- Lets a hollow brass ball turn on a fixed 5 mm steel axle, and carries the ball's weight.
- Datum: the ball's centre, along the axle.
- The ball is 76 mm outside with a 0.91 mm wall, and has an 8.1 mm hole at each pole.
- Below, it rests on a plastic washer, 8 mm outside and 5.3 mm inside, whose top is at −40 mm.
- Above, a ring's hub starts at +40.8 mm and must not be touched.
- The ball may be pushed sideways with 50 N. The axle is never oiled.
- The closed ball is heated while it is made, so air must get out.
- One per ball, 200 a year.

Two short bushes, one in each pole, would have to be lined up across a thin shell. One tube right through is straight by itself and ties both poles together, so that is the form: C260 brass, which solders to the shells.

- **Outside:** 8 mm, a stock tube size, with 0.1 mm for solder in the pole holes.
- **Length:** 80 mm. It stands on the washer at −40 mm and stops 0.8 mm short of the hub above. Each end projects 2 mm from the ball, so the shell never rubs.
- **Bore:** 5.2 mm, 0.2 mm over the axle, drilled from both ends. A 0.3 mm lead-in at each end guides the axle in.
- **Vent:** a 3 mm hole across the middle lets the ball's hot air out through the bore, where it cannot be seen.

The part in CadQuery (millimetres):

```python
"""Ball liner."""

import cadquery as cq

VENT_D = 3  # lets air out of the ball while it is soldered
RINGS = range(1, 10)
RING_R, RING_PITCH, BAND_W = 155, 13, 9
BOSS_INSET = 1.2
BORE = 5.2
LEAD_IN = 0.3
BOSS_GAP = 0.8
LINER_D = 8  # a tube through both poles
BOSS_L = RING_PITCH - BOSS_GAP
STACK_OUT = RING_R - BAND_W - BOSS_INSET + BOSS_L
LINER_END = STACK_OUT - len(RINGS) * RING_PITCH

liner = (
    cq.Workplane("XY")
    .circle(LINER_D / 2)
    .circle(BORE / 2)
    .extrude(LINER_END, both=True)
    .faces("|Z")
    .edges(cq.selectors.RadiusNthSelector(0))
    .chamfer(LEAD_IN)
)
vent = cq.Workplane("XZ").circle(VENT_D / 2).extrude(LINER_D, both=True)

result = liner.cut(vent)
```
